One finger works this airbrush trigger: down 0.6 mm for air, then back for paint. Measure from the needle's axis, above the air valve: the valve's 2 mm pin stands 3.3 below the axis, in a pocket 2.35 long and 4.4 wide with 1.1 mm corners, and the trigger rocks on that pin. A slot 4.4 wide leads up through the 10 mm barrel, the 1.2 mm needle crosses it, and a rocker's rounded tip rests against the trigger's back 5.2 above the axis and 0.55 behind the valve. At rest the trigger leans 9° forward, and it swings back 28°. It must bear 25 N rearward and 50 N down at the finger, and feel secure under a wet fingertip. Volume is 200,000 a year.

The shape has a foot, a window and a ribbed pad, so it is die-cast in zinc, tumbled and chromed. Machining all that from bar would cost far more at this volume.

The foot is a roller 2.2 mm across with round ends that match the pocket's corners. It rocks on the valve pin without a separate axle. The stem is 4.2 mm wide, which leaves 0.1 mm each side in the slot.

The needle passes through a window 1.6 mm wide and 2.2 mm high. It flares 20° both ways, because the stem leans from 9° forward to 19° back round a needle that stays level.

The pad is 10.4 mm across with fine ribs, and its top is 13.9 mm above the foot's centre. At full swing it still clears the barrel by nearly 2 mm. The weak section is the 1.3 mm thick waist above the foot, where the window cuts into it. The foot takes 25 × (13.9/7.2 − 1) = 23 N, so the waist sees 23 N × 1.9 mm / 0.40 mm³, or about 110 MPa, roughly half of zinc's yield strength.

The part in CadQuery (millimetres):

```python
"""Trigger, drawn upright with its back toward +X.

Its origin is the middle of its foot, 2.2 below the needle's axis; at rest it leans 9° forward from this position.
"""

from math import cos, radians, sin
import cadquery as cq

SLOT_W = 4.4
ROLLER_D = 2.2
WAIST_W, WAIST_T, STEM_START = 3.5, 1.3, 1.9
STEM_D = 3.4
STEM_R = 1.2
STEM_H = 9.5
NECK_D = 2.6
NECK_H = 11.5
PAD_D, PAD_RIM, PAD_H, PAD_WEDGE, PAD_CROWN_R = 10.4, 12.3, 13.9, 4, 30
RIB_ANGLE, RIB_DEPTH, RIBS = 1.8, 0.3, 10
STEM_W = SLOT_W - 0.2
WINDOW_W, WINDOW_Z, WINDOW_H, WINDOW_FLARE = 1.6, 2.6, 2.2, 20  # flared both ways, so that it swings clear of the needle


def make_roller():
    """The round-ended roller, lying along Y."""
    r = ROLLER_D / 2
    y = STEM_W / 2 - r
    d = r * sin(radians(45))
    return (
        cq.Workplane("XY")
        .moveTo(0, -y - r)
        .threePointArc((d, -y - d), (r, -y))
        .lineTo(r, y)
        .threePointArc((d, y + d), (0, y + r))
        .close()
        .revolve(360, (0, 0), (0, 1))
    )


def make_pad():
    """The neck and the pad, with a rounded rim."""
    r = 0.6
    d = r * sin(radians(45))
    return (
        cq.Workplane("XZ")
        .moveTo(0, STEM_H)
        .lineTo(NECK_D / 2, STEM_H)
        .lineTo(NECK_D / 2, NECK_H)
        .lineTo(PAD_D / 2 - r, PAD_RIM - r)
        .threePointArc((PAD_D / 2 - r + d, PAD_RIM - d), (PAD_D / 2, PAD_RIM))
        .lineTo(PAD_D / 2, PAD_H + 1)
        .lineTo(0, PAD_H + 1)
        .close()
        .revolve(360, (0, 0), (0, 1))
    )


def make_pad_crown():
    """All that lies under the arched, ribbed top of the trigger's pad."""
    wedge = radians(PAD_WEDGE)
    centre = (PAD_CROWN_R * sin(wedge), 0, PAD_H - PAD_CROWN_R * cos(wedge))
    grooves = (
        cq.Workplane("XZ", origin=centre)
        .polarArray(PAD_CROWN_R, 90 + PAD_WEDGE - RIB_ANGLE * (RIBS - 1) / 2, RIB_ANGLE, RIBS, fill=False)
        .polygon(4, 2 * RIB_DEPTH)
        .extrude(PAD_D, both=True)
    )
    return cq.Workplane("XZ", origin=centre).circle(PAD_CROWN_R).extrude(PAD_D, both=True).cut(grooves)


stem = (
    cq.Workplane("XY", origin=(0, 0, STEM_START))
    .rect(STEM_D, STEM_W)
    .extrude(STEM_H - STEM_START)
    .edges("|Z")
    .fillet(STEM_R)
    .faces(">Z")
    .edges()
    .fillet(0.3)
)
waist = cq.Workplane("XY").slot2D(WAIST_W, WAIST_T, 90).extrude(STEM_START)

trigger = stem.union(waist).union(make_roller()).union(make_pad()).intersect(make_pad_crown())
for flare in (-WINDOW_FLARE, WINDOW_FLARE):
    window = (
        cq.Workplane("XY", origin=(0, 0, WINDOW_Z))
        .transformed(rotate=(0, 90 + flare, 0))
        .slot2D(WINDOW_H, WINDOW_W)
        .extrude(STEM_D, both=True)
    )
    trigger = trigger.cut(window)

result = trigger
```
